A suction cup's air passes through a domed wire mesh, and this part carries that mesh inside the threaded stem. Counted up from the shoulder at its bottom, the stem's pocket is 11.5 mm in diameter and 6 mm deep, with a 0.2 mm corner radius and a 9 mm bore below. The mesh is a stainless disc of 10.5 mm diameter and 0.4 mm thickness, whose middle 9 mm domes up by 2 mm; it must lie near the bottom and never come loose. If it clogs, 90 kPa of vacuum pulls the whole insert upward with about 9 N, and release pulses of 1 bar push it down. Nothing may stand out of the stem, the air can be damp, and the yearly need is 5,000.

Damp air and a mesh that must be locked in for good suggest a ductile metal that does not rust. The sleeve is turned and knurled from 304 tube.

It is 6 mm long, so it ends flush with the stem when it meets the shoulder. The outside is 11.51 mm, a light press in the pocket. A pocket just 0.01 mm over size would use up that press and leave a plain sleeve loose under the 9 N pull, so a knurl from 1.5 to 4.5 mm above the sleeve's lower end bites into the stem. The program draws the outside plain and notes the knurl's place for the shop drawing.

Near the bottom is a mesh pocket of 10.7 mm diameter and 0.4 mm height. It gives the disc 0.2 mm of play across and none in height. Below it a 0.4 mm rim is rolled in to 9.5 mm and covers the mesh's edge by at least 0.4 mm all round. The rim's 0.5 mm outer radius leads the sleeve into the stem and clears the pocket's corner.

The bore is 9.5 mm, so the 9 mm dome stands free in it. A small chamfer opens the upper end to 10 mm.

CAD program (FreeCAD, mm):

```python
"""Filter sleeve."""

import math

import FreeCAD as App
import Part
from FreeCAD import Vector

SLEEVE_D, SLEEVE_BORE = 11.5, 9.5
MOUTH_D, MOUTH_H = 10, 0.5
SLEEVE_H, SLEEVE_PRESS = 6, 0.01
RIM_T, RIM_BORE, RIM_ROUND = 0.4, 9.5, 0.5  # rolled over the mesh
MESH_D, MESH_T, MESH_PLAY = 10.5, 0.4, 0.2
MESH_SEAT_Z = RIM_T + MESH_T

outer_r, pocket_r = (SLEEVE_D + SLEEVE_PRESS) / 2, (MESH_D + MESH_PLAY) / 2
mouth = [(outer_r, SLEEVE_H), (MOUTH_D / 2, SLEEVE_H), (SLEEVE_BORE / 2, SLEEVE_H - MOUTH_H)]
pocket = [(SLEEVE_BORE / 2, MESH_SEAT_Z), (pocket_r, MESH_SEAT_Z), (pocket_r, RIM_T)]
rim = [(RIM_BORE / 2, RIM_T), (RIM_BORE / 2, 0), (outer_r - RIM_ROUND, 0)]
points = [Vector(r, 0, z) for r, z in [(outer_r, RIM_ROUND), *mouth, *pocket, *rim]]

# The rolled rim is also the lead-in of the press fit
bulge = RIM_ROUND * (1 - math.sqrt(0.5))
rounding = Part.Arc(points[-1], Vector(outer_r - bulge, 0, bulge), points[0]).toShape()

section = Part.Face(Part.Wire(Part.makePolygon(points).Edges + [rounding]))
sleeve = section.revolve(Vector(0, 0, 0), Vector(0, 0, 1), 360)

result = sleeve
Part.show(result)
```
